The left back rail of an exoskeleton carries a shoulder arm and links two sliding adjusters. Datum: the lower adjuster's centre, on the rail's front face, which stands upright there; its M4 screws are 17 mm above and 5 mm below. The upper end follows the wearer's back: 172 mm higher and 37 mm further forward on its front face (175 and 29 mm on its rear face), it leans forward by 24°. In that leaning plane, on the rear face, sit the shoulder arm's 12 mm pivot spigot, 19 mm outboard of the datum, a 6 mm stop dowel 18.5 mm almost straight below the pivot, and a second adjuster with M4 screws 18 and 40 mm inboard of the datum. A quarter of a 490 N load hangs about 190 mm ahead of the rail. The right side has its own mirrored rail, so 150 of these are made a year.

I make rail and crossbar as one piece of 8 mm 7075, laser cut, bent, then drilled in a jig and anodised. A joint at the corner would add screws just where the shoulder load turns inward.

The load bends the rail with 123 N × 0.19 m = 23 N·m. Beside a 6 mm slot, 12 mm of the 18 mm width remains: 23,000 / (12 × 8² / 6) = 180 MPa, well under yield. Deflection is the weaker side of a flat strip, and I accept it for a piece that needs no tooling.

The 24° lean comes from two brake bends of 12° each, 45 mm apart from corner to corner, with an inside radius of 48 mm, six thicknesses, as 7075 cracks in tighter ones. A wider foot at the bottom carries the lower adjuster, 21 mm inboard of the rail's middle. At the top an 18 mm wide arm runs inward for the upper one. The pivot's seat is reamed after bending, and slots and holes lighten the rest.

CAD program (CadQuery, mm):

```python
"""Rail left. x runs outboard, y up and z forward; the datum, on the front face, lies at (73, 141, 4)."""

import math
import cadquery as cq

SHEET = 8
SHEET_R = 48
SPIGOT_D = 12
LEAD_IN = 0.4
PRESS = 0.02
STOP_D = 6
BLOCK_SCREWS = (-17, 5)
RIB_X = 73
RAIL_X = 94
RAIL_W = 18
RAIL_BLOCK_Z = 141
RAIL_CORNERS, RAIL_TURN, CROSSBAR_UP, TOP_BLOCK_X, SHOULDER_X = (208, 45), 12, 68, 50, 92
RAIL_SLOTS = ((174, 191), (202, 234), (245, 288))
SLOT_W = 6
SHOULDER_STOP = (18.5, -84)  # radius and angle of the dowel behind the rail
FOOT_END = 195  # where the foot plate passes into the bent strip
HEAD_END = -30  # where the strip passes into the head plate, from the crossbar


def polar(radius, angle, centre=(0, 0)):
    return centre[0] + radius * math.cos(math.radians(angle)), centre[1] + radius * math.sin(math.radians(angle))


def outline(plane, corners):
    """A closed wire from corners (x, y) or (x, y, radius)."""
    points = [cq.Vector(c[0], c[1]) for c in corners]
    for k, corner in enumerate(corners):
        here, radius = points[k], corner[2] if len(corner) > 2 else 0
        back, on = (points[k - 1] - here).normalized(), (points[(k + 1) % len(points)] - here).normalized()
        half = back.getAngle(on) / 2
        cut = radius / math.tan(half)
        start = here + back * cut
        plane = plane.lineTo(start.x, start.y) if k else plane.moveTo(start.x, start.y)
        if radius:
            middle = here + (back + on).normalized() * (radius / math.sin(half) - radius)
            end = here + on * cut
            plane = plane.threePointArc((middle.x, middle.y), (end.x, end.y))
    return plane.close()


# The middle plane's corners in (y, z), and where the flat has them
ALLOWANCE = math.radians(RAIL_TURN) * (SHEET_R + SHEET / 2)
SETBACK = (SHEET_R + SHEET / 2) * math.tan(math.radians(RAIL_TURN) / 2)
LOW_CORNER = (RAIL_CORNERS[0], 0)
HIGH_CORNER = polar(RAIL_CORNERS[1], RAIL_TURN, LOW_CORNER)
LOW_FLAT = RAIL_CORNERS[0] + ALLOWANCE - 2 * SETBACK
HIGH_FLAT = LOW_FLAT + RAIL_CORNERS[1] + ALLOWANCE - 2 * SETBACK
CROSSBAR_Y = HIGH_FLAT + CROSSBAR_UP


def on_folded(x, y):
    """The frame on the folded sheet's middle plane at a point of the flat outside the bends."""
    if y > HIGH_FLAT:
        angle, at = 2 * RAIL_TURN, polar(y - HIGH_FLAT, 2 * RAIL_TURN, HIGH_CORNER)
    elif y > LOW_FLAT:
        angle, at = RAIL_TURN, polar(y - LOW_FLAT, RAIL_TURN, LOW_CORNER)
    else:
        angle, at = 0, (y, 0)
    return cq.Plane((x, *at), (1, 0, 0), (0, *polar(1, 90 + angle)))


def make_foot():
    left, right = RAIL_X - RAIL_W / 2, RAIL_X + RAIL_W / 2
    return (
        outline(
            cq.Workplane("XY", origin=(0, 0, -SHEET / 2)),
            [(RIB_X - 9, 106, 3), (RIB_X + 11, 106, 3), (RIB_X + 11, 122, 1), (right, 122, 3),
             (right, FOOT_END), (left, FOOT_END), (left, 181, 8), (RIB_X - 9, 177, 3)],
        )
        .moveTo(RAIL_X - 2.5, 145).slot2D(math.hypot(1, 26) + 12, 12, math.degrees(math.atan2(26, -1)))
        .moveTo(RIB_X + 1, 119.5).slot2D(7 + 13, 13, 90)
        .pushPoints([(RIB_X + 1, 169), (RIB_X + 1, 147)]).circle(9 / 2)
        .pushPoints([(RIB_X, RAIL_BLOCK_Z - x) for x in BLOCK_SCREWS]).circle(4 / 2)
        .extrude(SHEET)
    )


def make_strip():
    """The bent middle of the rail, drawn from the side."""
    half = SHEET / 2
    mitre = half / math.cos(math.radians(RAIL_TURN / 2))
    low, high = 90 + RAIL_TURN / 2, 90 + 1.5 * RAIL_TURN
    end = polar(CROSSBAR_UP + HEAD_END, 2 * RAIL_TURN, HIGH_CORNER)
    return outline(
        cq.Workplane("YZ", origin=(RAIL_X - RAIL_W / 2, 0, 0)),
        [(FOOT_END, -half),
         (*polar(-mitre, low, LOW_CORNER), SHEET_R + SHEET),
         (*polar(-mitre, high, HIGH_CORNER), SHEET_R + SHEET),
         polar(-half, 90 + 2 * RAIL_TURN, end),
         polar(half, 90 + 2 * RAIL_TURN, end),
         (*polar(mitre, high, HIGH_CORNER), SHEET_R),
         (*polar(mitre, low, LOW_CORNER), SHEET_R),
         (FOOT_END, half)],
    ).extrude(RAIL_W)


def make_head():
    """The crossbar plate, its y from the crossbar's middle line."""
    left, right = RAIL_X - RAIL_W / 2, RAIL_X + RAIL_W / 2
    head = (
        outline(
            cq.Workplane(on_folded(0, CROSSBAR_Y)).workplane(offset=-SHEET / 2),
            [(right, HEAD_END), (right, 14, 8), (left - 5, 14, 15), (left - 16, 10, 15), (11, 9, 3), (11, -9, 3),
             (left, -11, 10), (left, HEAD_END)],
        )
        .moveTo(SHOULDER_X, 0).circle((SPIGOT_D - PRESS * 0) / 2)
        .moveTo(*polar(*SHOULDER_STOP, (SHOULDER_X, 0))).circle((STOP_D - PRESS) / 2)
        .extrude(SHEET)
    )
    # lead-ins on both faces of the reamed holes
    head = head.edges("%CIRCLE").filter(lambda e: len(e.Vertices()) == 1).chamfer(LEAD_IN)
    return (
        head
        .moveTo(44, 0).slot2D(2 + 11, 11)
        .moveTo(21.25, 0).slot2D(3.5 + 11, 11)
        .moveTo(68.5, 0).slot2D(5 + 11, 11)
        .pushPoints([(TOP_BLOCK_X + x, 0) for x in BLOCK_SCREWS]).circle(4 / 2)
        .cutThruAll()
    )


def rail_slot(low, high):
    """The cutter of a slot along the rail, its round ends square to the sheet."""
    r = SLOT_W / 2
    bottom, top = on_folded(RAIL_X, low), on_folded(RAIL_X, high)
    sides = [plane.toWorldCoords((0, 0, z)) for plane, z in ((bottom, -SHEET), (top, -SHEET), (top, SHEET), (bottom, SHEET))]
    cutter = cq.Workplane("YZ", origin=(RAIL_X - r, 0, 0)).polyline([(p.y, p.z) for p in sides]).close().extrude(SLOT_W)
    for plane, tip in ((bottom, -r), (top, r)):
        cutter = cutter.union(
            cq.Workplane(plane).workplane(offset=-SHEET)
            .moveTo(-r, 0).threePointArc((0, tip), (r, 0)).close()
            .extrude(2 * SHEET)
        )
    return cutter


def make_rail():
    rail = make_foot().union(make_strip()).union(make_head())
    for low, high in RAIL_SLOTS:
        rail = rail.cut(rail_slot(low, high))
    return rail


result = make_rail()
```
